- Makes a toy robot's arm swing with its leg, yet lets a child turn the arm by hand.
- Datum: the axis of the arm's shaft, a 2 mm steel pin here.
- Driven by: a 3 mm plastic peg on the leg, 9.7 to 10 mm from the axis. It moves up and down by 2.3 mm each way.
- Grip on the shaft: carries the arm along, and slips at 3 to 4 N mm without wearing loose.
- Sideways room: from the motor plate outward, 0.5 to 5 mm.
- It is fitted late, from the side, when both ends of the shaft are already covered.
- Indoors, dry.
- Two in each toy, 200,000 a year.

Since the shaft's ends are covered, the lever has to clip on sideways, and it must also slip at a known torque. A hairpin of spring steel strip, 3.5 × 0.4 mm, does both.

Its closed end is shaped into two jaws, each with a shallow cup for the shaft and a narrow waist on either side, so it snaps on and stays there. The jaws are bent 5° further shut than they sit. That should press each on the shaft with about 11 N. With a friction coefficient of 0.16, the lever slips at 2 × 11 × 0.16 × 1 = 3.5 N mm; samples must confirm it.

The two straight prongs are 3.2 mm apart and take the 3 mm peg with 0.2 mm of play. They reach 12.7 mm from the axis, so the peg stays between them over its whole stroke. The arm then swings about 14° each way. Bending strip wastes no material and needs no joint.

CAD program (build123d, mm):

```python
"""Arm lever. A steel hairpin that the peg of a leg rocks. Its jaws spring on the shoulder shaft, and slip when the arm is turned by hand."""

from math import radians, sin
from build123d import *

LEVER_T, LEVER_WIDE, LEVER_TIP, LEVER_BEND_R = 0.4, 3.5, 12.7, 1.8  # the radius of the strip's middle
LEVER_WAIST, LEVER_SEAT = 41, 20  # degrees of the bends


def lever_path():
    """The length of a prong, and the bends of one jaw from there to the middle of the bow."""
    waist = 2 * LEVER_BEND_R * (sin(radians(LEVER_WAIST)) + sin(radians(LEVER_SEAT)))
    crest = -LEVER_WAIST - LEVER_SEAT
    return LEVER_TIP - waist, [LEVER_WAIST, crest, 2 * LEVER_SEAT, crest, LEVER_WAIST + 90]


prong, jaw = lever_path()
with BuildPart() as lever:
    with BuildSketch():
        with BuildLine():
            run = Line((LEVER_TIP, LEVER_BEND_R), (LEVER_TIP - prong, LEVER_BEND_R))
            for angle in jaw + jaw[::-1]:
                run = JernArc(run @ 1, run % 1, LEVER_BEND_R, angle)
            Line(run @ 1, (LEVER_TIP, -LEVER_BEND_R))
        trace(line_width=LEVER_T)
    extrude(amount=LEVER_WIDE, dir=(0, 0, 1))

result = lever.part
```
